This is the top of a micro servo's case: it closes the gears and mounts the servo. 15,000 a year. Datum: centre of the lower seam, z up.

- Frame: bay 23.4 × 12.4, M2 screws on 27.8 × 6.7, seat at z = 1.1, 35 over all.
- Body below: round-ended lip 21.34 × 10.04 × 1.6.
- Output, x = 5.65: bearing 5 × 8 × 2 from z = 6.43, 156 N at peak, 0.02 end float; spline 4.9 passes out; wheel 9.84 across, up to 6.33.
- Pin 1.2, x = -0.65, top at 7.7, 97 N at peak. Its gear and shim need room to 6.45; its wheel, 8.76 across, ends at 3.7.
- Pin 1.0, x = -6.05, top at 4.9. Its gear, 8.73 across, and shim need room to 3.95.
- Four M1.2 case screws at ±10.4, ±4.9, heads 2.1 × 1, seated at 6.8.

Horns turn above z = 9.2. It is the face the buyer sees.

The bearing and both pin seats must line up with the part below, so they are cut in one set-up, in 6061-T6. The chamber has a radius of 5.05, which clears the output wheel by 0.13 and leaves side walls of 0.95.

The larger pin ends at z = 7.7, level with the lid. A shield raised by 0.5 gives its blind seat 0.35 of roof. At peak 97 N bears on about 1.0 × 1.2 mm, some 80 MPa, which the aluminium takes. The shorter pin has a boss 2.6 across, hanging from the roof. Both seats have 0.15 funnels, because the pins enter unseen.

The bearing reaches up into a 9 mm boss with 0.5 of wall, under a 0.45 roof. Tabs are 1.2 thick, with 2.5 holes and an open slot at each end; a 0.5 fillet blends them into the end walls on top. Corner recesses take the screw heads. The top bevels are cut bright after anodising.

CAD program (CadQuery, mm):

```python
"""Gear cover."""

import math
import cadquery as cq

CASE_L, CASE_W, CASE_R = 23, 12, 1
CUP_H, BODY_H, COVER_H = 8.3, 11, 7.7
DECK_Z = CUP_H + BODY_H
EDGE = 0.2  # bright chamfers and lead-ins
OUTPUT_X = 5.65
WINDOW_LAND = 0.7
STAGES = [(0.15, 10, 49, 0.4, 1, 0.05), (0.15, 15, 57, 0.3, 0.9, 0.04), (0.2, 11, 43, 0.4, 0.8, 0.02), (0.3, 10, 32, 0.4, 0.8, 0.01)]
CENTRES = [m * (pinion + wheel) / 2 for m, pinion, wheel, *_ in STAGES]
MIDDLE_X = OUTPUT_X - CENTRES[3]
SECOND_X = MIDDLE_X - CENTRES[1]
MOTOR_Z = DECK_Z - WINDOW_LAND
MIDDLE_PIN_D, MIDDLE_PIN_L, SHORT_PIN_D, SHORT_PIN_L = 1.2, 7.9, 1, 3.9
GEAR_LENGTHS = (2.4, 2.1, 3.9)
GEAR_GAP = 0.1
BELL_DEPTH = 0.9
SHIM_T = 0.1
END_FLOAT = 0.05
DECK_T = 0.6
LIP_H = 1.6
POST_H = BELL_DEPTH + GEAR_GAP
MIDDLE_SEAT = 1.1
SHORT_SEAT = 0.7
POCKET_Z = MOTOR_Z + DECK_T
GEAR_ZS = (POCKET_Z + GEAR_GAP, DECK_Z + LIP_H + GEAR_GAP, POCKET_Z + GEAR_GAP + GEAR_LENGTHS[0])
POST_ZS = (POCKET_Z + POST_H, GEAR_ZS[1])
PINS = [(MIDDLE_X, MIDDLE_PIN_D, POST_ZS[0] - MIDDLE_SEAT, MIDDLE_PIN_L), (SECOND_X, SHORT_PIN_D, POST_ZS[1] - SHORT_SEAT, SHORT_PIN_L)]  # place, diameter, foot, length
UPPER_BEARING = (5, 8, 2)
BEARING_PLAY = 0.004  # on the diameter: seats H6, journals g5
ROOF_T, ROOF_RELIEF_D, ROOF_RELIEF = 0.45, 6.8, 0.1
TAB_SPAN, TAB_Z, TAB_T, TAB_FILLET = 31.6, 1.1, 1.2, 0.5
TAB_HOLE_D, TAB_PITCH_X, TAB_PITCH_Y = 2.5, 27.8, 6.7
TAB_SLOT_W, TAB_SLOT_L = 1.5, 2.9
SHIELD_R, SHIELD_H, SHIELD_END_X, SHIELD_END_W, SHIELD_CORNER = 5.1, 0.5, -9.8, 6.6, 1
BEVEL_H, BEVEL_ANGLE = 0.3, 30  # round lid and shield
BOSS_D, BOSS_H, SPLINE_WAY_D = 9, 0.7, 5.1
RECESS_R, RECESS_DEPTH, RECESS_CORNER = 1.3, 0.9, 0.4
COVER_TOP = COVER_H + SHIELD_H + BOSS_H
CHAMBER_R, PIN_BOSS_D = 5.05, 2.6
CHAMBER_H, PIN_BOSS_Z = [GEAR_ZS[k] + GEAR_LENGTHS[k] + SHIM_T + END_FLOAT - DECK_Z for k in (2, 1)]
PIN_END_ROOM, PIN_FUNNEL = 0.15, 0.15  # the longest pin stays clear of its seat's floor, and the lip has entered before the pins meet their funnels
PIN_ENDS = [foot + length + PIN_END_ROOM - DECK_Z for _, _, foot, length in PINS]
SCREW_PITCH_X, SCREW_PITCH_Y = 20.8, 9.8
SCREW_WAY_D = 1.3
SCREW_PLACES = [(i * SCREW_PITCH_X / 2, j * SCREW_PITCH_Y / 2) for i, j in ((-1, -1), (1, -1), (1, 1), (-1, 1))]
UPRIGHT = (True, True, False)


def polar(radius, degrees):
    return radius * math.cos(math.radians(degrees)), radius * math.sin(math.radians(degrees))


def case_block(length, height):
    return cq.Workplane("XY").box(length, CASE_W, height, centered=UPRIGHT).edges("|Z").fillet(CASE_R)


def lid_sketch():
    """The lid's face, less the four recesses of the screw heads."""
    inner = cq.selectors.BoxSelector((-SCREW_PITCH_X / 2, -SCREW_PITCH_Y / 2, -1), (SCREW_PITCH_X / 2, SCREW_PITCH_Y / 2, 1))
    return (
        cq.Sketch()
        .rect(CASE_L, CASE_W)
        .rarray(SCREW_PITCH_X + 2 * RECESS_R, SCREW_PITCH_Y + 2 * RECESS_R, 2, 2)
        .rect(4 * RECESS_R, 4 * RECESS_R, mode="s")
        .reset()
        .vertices(inner)
        .fillet(RECESS_R)
        .reset()
        .vertices(">X or <X or >Y or <Y")
        .fillet(RECESS_CORNER)
        .reset()
    )


def shield_sketch():
    """Round about the output, with straight flanks that taper toward the motor end."""
    run, half = OUTPUT_X - SHIELD_END_X, SHIELD_END_W / 2
    x, y = polar(SHIELD_R, 180 - math.degrees(math.atan2(half, run) + math.acos(SHIELD_R / math.hypot(run, half))))
    return (
        cq.Sketch()
        .segment((OUTPUT_X + x, y), (SHIELD_END_X, half))
        .segment((SHIELD_END_X, half), (SHIELD_END_X, -half))
        .segment((SHIELD_END_X, -half), (OUTPUT_X + x, -y))
        .arc((OUTPUT_X + x, -y), (OUTPUT_X + SHIELD_R, 0), (OUTPUT_X + x, y))
        .assemble()
        .reset()
        .vertices("<X")
        .fillet(SHIELD_CORNER)
        .reset()
    )


roof, seat = COVER_TOP - ROOF_T, UPPER_BEARING[1] + BEARING_PLAY
bevel_w = BEVEL_H * math.tan(math.radians(BEVEL_ANGLE))

# Tabs, blended into the end walls
tab_top = TAB_Z + TAB_T
tabs = case_block(TAB_SPAN, COVER_H).cut(
    cq.Workplane("XY").pushPoints([(-TAB_SPAN / 2, 0), (TAB_SPAN / 2, 0)]).slot2D(2 * TAB_SLOT_L, TAB_SLOT_W).extrude(COVER_H)
)
cover = (
    cq.Workplane("XY", origin=(0, 0, TAB_Z))
    .box(TAB_SPAN + 2, CASE_W + 2, TAB_T, centered=UPRIGHT)
    .union(case_block(CASE_L, COVER_H - RECESS_DEPTH))
    .edges(cq.selectors.BoxSelector(
        (-CASE_L / 2 - 0.1, -CASE_W / 2 - 0.1, tab_top - 0.01),
        (CASE_L / 2 + 0.1, CASE_W / 2 + 0.1, tab_top + 0.01),
    ))
    .fillet(TAB_FILLET)
    .intersect(tabs)
)
cover = cover.cut(
    cq.Workplane("XY").rarray(TAB_PITCH_X, TAB_PITCH_Y, 2, 2).circle(TAB_HOLE_D / 2).extrude(COVER_H)
)

# Lid, shield and bearing boss
lid = (
    cq.Workplane("XY", origin=(0, 0, COVER_H - RECESS_DEPTH))
    .placeSketch(lid_sketch())
    .extrude(RECESS_DEPTH)
    .faces(">Z")
    .edges()
    .chamfer(BEVEL_H, bevel_w)
)
shield = (
    cq.Workplane("XY", origin=(0, 0, COVER_H))
    .placeSketch(shield_sketch())
    .extrude(SHIELD_H)
    .faces(">Z")
    .edges()
    .chamfer(BEVEL_H, bevel_w)
)
boss = (
    cq.Workplane("XY", origin=(OUTPUT_X, 0, COVER_H + SHIELD_H))
    .circle(BOSS_D / 2)
    .extrude(BOSS_H)
    .faces(">Z")
    .edges()
    .chamfer(EDGE)
)
cover = cover.union(lid).union(shield).union(boss)

# Gear chamber
cover = cover.cut(cq.Workplane("XY").slot2D(2 * OUTPUT_X + 2 * CHAMBER_R, 2 * CHAMBER_R).extrude(CHAMBER_H))
cover = cover.union(
    cq.Workplane("XY", origin=(SECOND_X, 0, PIN_BOSS_Z)).circle(PIN_BOSS_D / 2).extrude(CHAMBER_H - PIN_BOSS_Z)
)
for diameter, height in ((seat, roof), (ROOF_RELIEF_D, roof + ROOF_RELIEF), (SPLINE_WAY_D, COVER_TOP)):
    cover = cover.cut(cq.Workplane("XY", origin=(OUTPUT_X, 0, 0)).circle(diameter / 2).extrude(height))
for (x, pin, *_), mouth, end in zip(PINS, (CHAMBER_H, PIN_BOSS_Z), PIN_ENDS):
    upward = cq.Workplane(cq.Plane(origin=(0, 0, mouth), xDir=(1, 0, 0), normal=(0, 0, -1)))
    cover = cover.copyWorkplane(upward).pushPoints([(x, 0)]).cskHole(pin, pin + 2 * PIN_FUNNEL, 90, depth=end - mouth)

chamber_mouth = cover.faces("<Z").val().innerWires()[0].Edges()
seat_mouth = (
    cover.edges("%CIRCLE")
    .filter(lambda e: abs(e.radius() - seat / 2) < 1e-4 and abs(e.Center().z - CHAMBER_H) < 1e-4)
    .vals()
)
cover = cover.newObject(chamber_mouth + seat_mouth).chamfer(EDGE)
cover = cover.cut(cq.Workplane("XY").pushPoints(SCREW_PLACES).circle(SCREW_WAY_D / 2).extrude(COVER_TOP))

result = cover
```
